A hose bracket is clamped round a robot's tool flange so that it can be set at any angle and taken off without removing the tool. The bracket half already has its threads; this is the half that closes the ring.

- Flange rim: 159.94 mm across. It is free over 23 mm of its width, between a gauge boss and the tool's adapter.
- Bracket half: ends 1 mm short of the plane through the flange's axis. It has M8 threads 130 mm either side of the axis, square to that plane and in the middle of a 20 mm thickness.
- Two screws, tightened to 19 kN each.
- The hoses pull with 500 N, 330 mm from the axis; the ring must not slip.
- Oil mist.
- 200 a year.

Slip decides this part. The hoses turn the ring with 500 × 0.33 = 165 N m. Two screws press each half on the rim with 38 kN, and at a friction of 0.1 the two halves hold 2 × 38,000 × 0.1 × 0.08 = 608 N m. Friction is enough, so the rim needs no pin or flat and any angle can be set.

The cap is cut from 20 mm aluminium plate on a router, with no second level to mill. That thickness matches the other half and leaves 3 mm of the free rim.

Its bore has the rim's own diameter and its outside a radius of 120 mm, so the band is 40 mm deep and stays stiff. It too stops 1 mm short of the axis plane; the 2 mm gap ensures that the screws load the rim and not the joint.

Ears 17 mm thick have plain 9 mm holes, drilled from the edge.

The model, in OpenSCAD:

```openscad
/* Ring cap. */

$fn = 96;

CLEAR = 9; // M8
PLAY = 0.06;
FLANGE_D = 160;
RING_R = 120;
RING_T = 20;
RING_EAR = [18, 138];
RING_SCREW_Y = 130;
RING_SPLIT = 1;
RING_FILLET = 4.2;

eps = 0.01;

// Half of the split ring that grips the flange.
module ring_outline() {
    intersection() {
        difference() {
            // rounds the corners between the ring and its ears
            offset(r = -RING_FILLET) offset(delta = RING_FILLET)
                union() {
                    circle(r = RING_R, $fn = 360);
                    square(2 * RING_EAR, center = true);
                }
            circle(r = FLANGE_D / 2 - PLAY / 2, $fn = 360);
        }
        translate([RING_SPLIT, -RING_EAR[1] - 1])
            square([RING_R, 2 * RING_EAR[1] + 2]);
    }
}

// Clearance holes for the screws through the ears.
module ring_cap_holes() {
    for (y = [-RING_SCREW_Y, RING_SCREW_Y])
        translate([RING_SPLIT - eps, y, RING_T / 2])
            rotate([0, 90, 0])
                cylinder(d = CLEAR, h = RING_EAR[0] - RING_SPLIT + 2 * eps);
}

difference() {
    linear_extrude(RING_T) ring_outline();
    ring_cap_holes();
}
```
